Design the cutting blade of a 500 mm rotary mower for rough banks.

- Drive: a flat face 80 mm in diameter, above the blade, with a 36 mm spigot 3.5 mm long and two M8 threads 30 mm either side of the axis.
- A central M10 bolt with a 43 mm washer holds it from below; washer and head reach 14.4 mm down from the blade's underside and must not drag in the stubble.
- Speed 2,800 rpm, clockwise from above; torque 14 N m.
- Deck skirts stand 259 mm from the axis.
- Cut grass must be lifted and thrown clear.
- It hits stones and is resharpened in the operator's workshop.
- 400 a year.

The bolt head sets the shape: I crank the blade down by 15 mm between 52 and 90 mm from the axis, so the head stays 0.6 mm above the cut.

That crank is costly in stress. Outside it lie about 0.3 kg at a mean radius of 177 mm, which at 293 rad/s pull with 4.6 kN. Acting 15 mm below the seat, they bend the 56 × 4 mm section with 69 N m, or about 460 MPa. Mild steel would yield, so I use 42CrMo4, laser-cut, bent, then hardened to 44 HRC, which also holds an edge against stones.

Each end has a 110 mm cutting edge, ground at 30 degrees from above with a 0.4 mm land. The tips sweep 501 mm and pass the skirts by 8 mm. Behind each edge a 75 mm wing is folded up by 30 degrees to lift the grass. It grows from the blade by a 12 mm radius, to keep a crack from starting there.

The part in build123d (millimetres):

```python
"""Blade, way up as in use. The origin is on the axis, level with the underside of the cutting ends; the underside at the drive is 15 mm higher."""

import math
from build123d import *

SIDES = (-1, 1)  # either side of the axis
CLEAR = {3: 3.4, 4: 4.5, 5: 5.5, 6: 6.6, 8: 9, 10: 11, 12: 13, 20: 20.6}  # clearance holes
CUT_W = 500
BLADE_T, BLADE_W, EDGE_L, EDGE_OUT, BEVEL, WING_L, WING_H, WING_ANGLE, WING_R = 4, 56, 110, 8, 30, 75, 22, 30, 10
BLADE_RISE, BLADE_RAMP = 15, (52, 90)  # the blade is cranked, so that its bolts lie above the cut
SPIGOT_D = 36
BLADE_BOLTS = 30


def outline(*corners):
    """A flat shape through corners (x, y), or (x, y, radius) where they are round."""
    with BuildSketch() as flat:
        Polygon(*[c[:2] for c in corners], align=None)
        for c in corners:
            if len(c) > 2:
                fillet(flat.vertices().sort_by_distance((*c[:2], 0))[0], c[2])
    return flat.sketch


def folded(points, t, radius):
    """The section of a folded sheet whose one face runs through points; the metal lies to the left."""
    ways = [(Vector(b) - Vector(a)).normalized() for a, b in zip(points, points[1:])]
    near, far = [], []
    for k, point in enumerate(points):
        before, after = ways[max(k - 1, 0)], ways[min(k, len(ways) - 1)]
        across = Vector(-before.Y - after.Y, before.X + after.X) * (t / (1 + before.dot(after)))
        radii = [(), ()] if k in (0, len(ways)) else [(radius + t,), (radius,)][:: 1 if before.cross(after).Z > 0 else -1]
        near.append((*point, *radii[0]))
        far.append((point[0] + across.X, point[1] + across.Y, *radii[1]))
    return outline(*near, *far[::-1])


def drilled(places, d):
    """A sketch of round holes, for the caller to cut or add."""
    with BuildSketch() as holes:
        with Locations(*places):
            Circle(d / 2)
    return holes.sketch


BLADE_EDGE_Y, EDGE_LAND = -BLADE_W / 2 - EDGE_OUT, 0.4
WING_Y, WING_CORNER_R, NECK_Y, NECK_R = 22, 8, 5, 12  # a wing grows out of the blade by a wide radius, ahead of its bend


def blade_blank():
    """The blade as cut and bent, along x; it turns clockwise, seen from above."""
    tip, back, root, foot = CUT_W / 2 - 2, BLADE_W / 2, CUT_W / 2 - 2 - WING_L, NECK_Y + NECK_R + 1
    wing_tip = (WING_Y + WING_H * math.cos(math.radians(WING_ANGLE)), WING_H * math.sin(math.radians(WING_ANGLE)))
    with BuildPart() as wing:
        with BuildSketch(Plane.YZ.offset(root)):
            add(folded([(0, 0), (WING_Y, 0), wing_tip], BLADE_T, WING_R))
        extrude(amount=WING_L)
        fillet(wing.edges().filter_by(lambda edge: abs(edge.length - BLADE_T) < 0.01).group_by(Axis.Y)[-1], WING_CORNER_R)
    with BuildPart() as blade:
        with BuildSketch(Plane.XZ):
            half = [(BLADE_RAMP[0], BLADE_RISE), (BLADE_RAMP[1], 0), (tip, 0)]
            add(folded([*[(-x, z) for x, z in half[::-1]], *half], BLADE_T, WING_R))
        extrude(amount=BLADE_W, both=True)
        with BuildSketch():
            half = [(tip - EDGE_L - 14, -back, 20), (tip - EDGE_L, BLADE_EDGE_Y), (tip, BLADE_EDGE_Y), (tip, foot), (root, foot), (root, NECK_Y, NECK_R), (root - 22, NECK_Y, 20), (root - 66, back, 20)]
            add(outline(*half, *[(-c[0], -c[1], *c[2:]) for c in half]))
            Circle(SPIGOT_D / 2 + 0.15, mode=Mode.SUBTRACT)
            add(drilled([(s * BLADE_BOLTS, 0) for s in SIDES], CLEAR[8]), mode=Mode.SUBTRACT)
        extrude(amount=BLADE_RISE + BLADE_T, mode=Mode.INTERSECT)
        with PolarLocations(0, 2):
            add(wing.part)
    return blade.part


run = BLADE_T / math.tan(math.radians(BEVEL))
with BuildPart() as blade:
    add(blade_blank())
    for end in (Plane.YZ, Plane((0, 0, 0), (0, -1, 0), (-1, 0, 0))):
        with BuildSketch(end):
            add(outline((BLADE_EDGE_Y, EDGE_LAND), (BLADE_EDGE_Y + run, EDGE_LAND + BLADE_T), (BLADE_EDGE_Y, EDGE_LAND + BLADE_T)))
        extrude(amount=CUT_W / 2, mode=Mode.SUBTRACT)

result = blade.part
```
